Nine separate steel packets form the top of a transformer core. They are varnished after assembly, so they have no sure contact with each other. We need one piece that connects all nine to earth. It may be joined to the core on this side only, as a joint on a second side would close a current loop.

The datum is the middle of the core's flat top. The nine packets lie side by side over 90 mm, from 45 in front to 45 behind. The coil's screen wire, 1.5 mm², comes up behind the core, 24.5 mm to the right of the middle. It ends on this piece, and so does the 2.5 mm² wire to the frame's earth screw. Both are soldered, about 8 mm clear of the core's rear face. The earth path as a whole may have 0.1 ohm. Quantity: 3,000 a year.

A flat strip across the packets is enough. It is DC01 steel, laser cut, because it welds readily to the core's steel. One weld bead along one edge joins it to all nine packets, on this one side of the core.

It is 8 mm wide and 0.76 mm thick. Its resistance over 100 mm is 0.13 x 0.1 / 6.1, about 2 milliohm, a small share of the 0.1 ohm.

The strap covers the 90 mm stack and runs on 10 mm past the rear face as a tag. The two wires are soldered near the tag's end, away from the mass of the core, which would draw off the iron's heat. The tag has a 4 mm hole, and the corners are rounded to 1 mm.

The part in CadQuery (millimetres):

```python
"""Core strap. Its origin lies on the core's top, 24.5 mm to the right of the middle; +Y points to the rear."""

import cadquery as cq

PACKETS, PACKET = 9, 10
STACK = PACKETS * PACKET
STRAP_W = 8
STRAP_T = 0.76
STRAP_TAG = 10
STRAP_HOLE = 4

strap = (
    cq.Workplane("XY")
    .center(0, STRAP_TAG / 2)
    .rect(STRAP_W, STACK + STRAP_TAG)
    .extrude(STRAP_T)
    .edges("|Z")
    .fillet(1)
    .faces(">Z")
    .workplane(origin=(0, (STACK + STRAP_TAG) / 2, 0))
    .hole(STRAP_HOLE)
)

result = strap
```
